Needed: 1,200 pistons a year for an upright solvent pump. Each works in a honed 316 barrel of 20 mm bore, at 15 to 40 °C, in solvents from water to dichloromethane.

The ram below ends in an M6 stud. A steel washer, 18 mm across and 1.6 mm thick, lies on the ram's end, and 7.9 mm of stud stands above it, with full thread over the first 7.3 mm. Take the washer's upper face as zero. A bought lip seal, 14 x 20 x 4 mm, must sit directly above the washer with its lips down, backed by the piston. At the top of the stroke the barrel is clear at full bore up to 15.8 mm.

Pressure can reach 17 bar. From below it then pulls the piston off the ram with 272 N; from above it presses the piston down with up to 534 N.

Steel on steel could gall in thin solvents, so the piston is PEEK, turned and threaded in one chucking.

A 14 mm neck, 4.2 mm long, holds the 4 mm seal between the washer and the shoulder, with 0.2 mm of end play. Above it the body is 19.9 mm across. The 0.05 mm gap all round is small enough to back the seal, and from 15 to 40 °C the PEEK grows by only about 0.025 mm across. Dichloromethane swells PEEK too, and growth of 0.4% would close the rest of the gap and jam the piston. That is still open: pistons must be soaked in it until they stop growing, and measured, before the series is made. The whole piston is 15 mm long, which leaves 0.8 mm at the top of the stroke.

An M6 thread, 9.5 mm deep, takes the stud with room to spare. The pull of 272 N over π x 5 x 7.3 mm gives 2.4 MPa of shear in the thread. The push of 534 N on the 109 mm² of the neck's end face gives 4.9 MPa. PEEK bears both easily. Small chamfers at both ends help the seal and the piston go in.

The part in FreeCAD (millimetres):

```python
"""Piston."""

import FreeCAD as App
import Part
from FreeCAD import Vector

Z = Vector(0, 0, 1)
O = Vector(0, 0, 0)
THREADS = {3: (0.5, 2.5), 4: (0.7, 3.3), 4.83: (0.794, 4.1), 5: (0.8, 4.2), 6: (1, 5), 6.35: (0.907, 5.5), 7.94: (1.058, 6.9), 10: (1, 9), 16: (1, 15)}
BORE = 20
RAM_D = 14
RAM_STUD = 9.5
PISTON_L = 15
LIP_ROOM = 4.2


def holes(solid, points, way, *steps):
    """Holes from the points along a way; each step is a diameter and a depth."""
    for d, depth in steps:
        for p in points:
            solid = solid.cut(Part.makeCylinder(d / 2, depth, p, way))
    return solid


def tapped(solid, points, way, size, depth):
    pitch, core = THREADS[size]
    return holes(solid, points, way, (size, depth), (core, depth + 3 * pitch))


def turned(*steps):
    """A solid of revolution about z from (diameter, z) points."""
    points = [(0, steps[0][1]), *[(d / 2, z) for d, z in steps], (0, steps[-1][1])]
    half = Part.makePolygon([Vector(x, 0, z) for x, z in points + points[:1]])
    return Part.Face(half).revolve(O, Z, 360)


d = BORE - 0.1
piston = turned((RAM_D - 0.6, 0), (RAM_D, 0.5), (RAM_D, LIP_ROOM), (d, LIP_ROOM), (d, PISTON_L - 0.5), (d - 1, PISTON_L))
piston = tapped(piston, [O], Z, 6, RAM_STUD)

result = piston.removeSplitter()
Part.show(result)
```
